The mast of a toy crane is two thin upright plates close together, and it would rock sideways. This part braces its foot and keeps the plates at their spacing. It can't have screws or glue of its own.

Measure from the middle of the edge that stands on the deck, y across the car.
- The mast plates are 2.5 mm thick, with their middles at y = ±2.75. The 3.0 mm gap between them must be held.
- Each has a slot 2.5 mm wide, open at the deck and 8 mm high, through which this part passes at right angles.
- It is pushed up into the mast from below, before the mast is screwed down to the deck.

Allow for a finger pushing sideways with 2 N at 74 mm above the deck. Indoor toy, 20,000 a year.

A halved joint needs no fastener: this plate slides up into the mast, and the deck then traps it from below. The mast's 2.5 mm slots set the sheet, which is laser-cut plywood.

Two slots run down from the top edge, 2.5 mm wide and 7.5 mm deep, with flared mouths. They leave 8 mm of solid wood below, which fills the mast's slots. The tongue between them is 3.0 mm wide and sets the gap.

The base is 23 mm wide. A 2 N push at 74 mm gives 148 N mm. Tipping about a toe 11.5 mm from the centre, that pulls on the mast's fixings with about 13 N. Without the brace the mast would tip about its own outer face, 4 mm out, and pull with 37 N.

Above the toes the plate narrows to 15 mm, which still leaves 3.5 mm of wood outside each slot. Its upper corners are rounded.

The part in CadQuery (millimetres):

```python
"""Cross plate. Braces the mast, and holds the gap between its two plates.

Drawn flat: x runs across the car (the brief's y), and y runs up from the edge that stands on the deck.
"""

import cadquery as cq

PLY = 2.5  # slots are as wide as the sheet, so this is set to what each batch measures
TAB_LEAD = 0.4  # flare at the mouths of the slots
BRACE_W, BRACE_H, BRACE_TOP_W = 23, 15.5, 15
BRACE_TOE_H, BRACE_WAIST_H, BRACE_R = 5, 8, 2
HALVING_H = 8
WASHER_H = 0.5  # the gap takes the crane's boom, one sheet thick, and a spring washer of this height
MAST_Y = PLY + WASHER_H / 2  # the middle of each plate


def about_y(half):
    """A whole outline from its +x half."""
    return half + [(-x, y) for x, y in reversed(half)]


def halving_outline(depth, way):
    """A slot for one sheet with a flared mouth, up (1) or down (-1) from y = 0."""
    return about_y([(PLY / 2 + TAB_LEAD, 0), (PLY / 2, way * TAB_LEAD), (PLY / 2, way * depth)])


outline = about_y([(BRACE_W / 2, 0), (BRACE_W / 2, BRACE_TOE_H), (BRACE_TOP_W / 2, BRACE_WAIST_H), (BRACE_TOP_W / 2, BRACE_H)])
plate = (
    cq.Workplane("XY")
    .polyline(outline)
    .close()
    .extrude(PLY / 2, both=True)
    .edges("|Z")
    .edges("not <Y")
    .fillet(BRACE_R)
)

slot = (
    cq.Workplane("XY")
    .polyline(halving_outline(BRACE_H - HALVING_H, -1))
    .close()
    .extrude(PLY / 2, both=True)
)
for x in (-MAST_Y, MAST_Y):
    plate = plate.cut(slot.translate((x, BRACE_H, 0)))

result = plate
```
